- Joins two neighbouring AA cells in series: the plus pole of one, and a spring soldered on for the minus end of the other.
- Datum: midway between the two cell axes, on the bay's end wall. The axes are 15.3 mm apart.
- It stands in a slot 1.0 mm deep, between the wall and ribs 1.2 mm thick. Over each cell axis the ribs leave a gap 6.9 mm wide.
- The bay's closed side is 7.15 mm from the axes and 1.6 mm thick. It has a hole of 3.2 x 1.0 mm at the middle, against the wall, for holding the contact.
- The spring is 5 mm outside, of 0.4 mm wire.
- A plus pole stands at least 1 mm out of its cell. A cell put in backwards must not touch.
- Up to 0.33 A at 6 V; indoor air.
- The next contact's middle can be 30.6 mm away.
- 600,000 a year.

Six hundred thousand a year suits a progressive die, and 0.4 mm steel strip is stiff enough to stand in the slot. Nickel plating lets it take solder and resist rust.

The plate is 25.3 mm wide, which leaves 5.3 mm to the next one. Two dimples 1.2 mm high sit on the cell axes. With the plate against the wall, their tips are 1.6 mm out. The ribs end at 1.0 + 1.2 = 2.2 mm. A plus pole reaches in past the ribs and touches, but the flat end of a reversed cell stops on them, about half a millimetre short.

Both dimples are alike, so the spring can be soldered to either; seen from the cells, the bay's two ends need it on opposite sides. One meets a pole; the other, 4.0 mm at its foot, centres the spring's 4.2 mm bore for soldering.

A 3 mm tang passes through the hole and is bent over outside, with a 0.4 mm inner radius. That holds the contact without a screw.

The model, in CadQuery:

```python
"""Bridge contact."""

import cadquery as cq

PAD_BACKING = 0.6
PAD_HOOKS = 1.0
PAD_SINK = 0.4
CLOTH_T, CLOTH_SQUEEZE = 2, 0.2  # the duster's cloth, under the base: free thickness below its hook pads, and how far it is squeezed
RIDE = (CLOTH_T - CLOTH_SQUEEZE) + (PAD_BACKING + PAD_HOOKS - PAD_SINK)  # floor to the base's underside
WALL = 1.6
CELL_D = 14.3
CELL_PITCH = 15.3
BAY_Z = RIDE + 16.4
CELL_Z = BAY_Z - CELL_D / 2
STRIP, CONTACT_W, CONTACT_Z = 0.4, 10, RIDE + 4.5
DIMPLE_D, DIMPLE_H = 1.6, 1.2  # within a plus pole's reach, and out of a reversed cell's
TANG_W, TANG_L, TANG_BEND_R = 3, 2, STRIP
TANG_BEND_Y = BAY_Z + WALL + 0.25 - TANG_BEND_R - CELL_Z  # from the dimples to where a tang's bend begins

# the plate lies about the middle of the dimples; the tang points along +Y, through the bay's floor
width = CONTACT_W + CELL_PITCH
low, high = CONTACT_Z - CELL_Z, BAY_Z - CELL_Z

plate = (
    cq.Workplane("XY")
    .box(width, high - low, STRIP, centered=(True, False, False))
    .translate((0, low, 0))
    .edges("|Z and <Y")
    .fillet(1.5)
    .edges("|Z and >Y")
    .fillet(0.8)
)
neck = (
    cq.Workplane("XY")
    .box(TANG_W, TANG_BEND_Y, STRIP, centered=(True, False, False))
)
root = cq.selectors.BoxSelector(
    (-TANG_W / 2 - 0.1, high - 0.1, -0.1), (TANG_W / 2 + 0.1, high + 0.1, STRIP + 0.1)
)
plate = plate.union(neck).edges("|Z").edges(root).fillet(0.2)

# a dimple meets a cell's plus pole
cone = cq.Solid.makeCone(DIMPLE_D / 2 + DIMPLE_H, DIMPLE_D / 2, DIMPLE_H)
dimples = (
    cq.Workplane("XY")
    .pushPoints([(CELL_PITCH / 2, 0), (-CELL_PITCH / 2, 0)])
    .eachpoint(lambda loc: cone.moved(loc))
)
plate = plate.union(dimples.translate((0, 0, STRIP))).cut(dimples)

bend = (
    cq.Workplane("XZ", origin=(0, TANG_BEND_Y, 0))
    .moveTo(0, STRIP / 2)
    .rect(TANG_W, STRIP)
    .revolve(90, (0, -TANG_BEND_R, 0), (-1, -TANG_BEND_R, 0))
)
tip = (
    cq.Workplane("XY")
    .box(TANG_W, STRIP, TANG_L, centered=(True, False, False))
    .edges("|Y and <Z")
    .fillet(0.8)
    .translate((0, TANG_BEND_Y + TANG_BEND_R, -TANG_BEND_R - TANG_L))
)

result = plate.union(bend).union(tip)
```
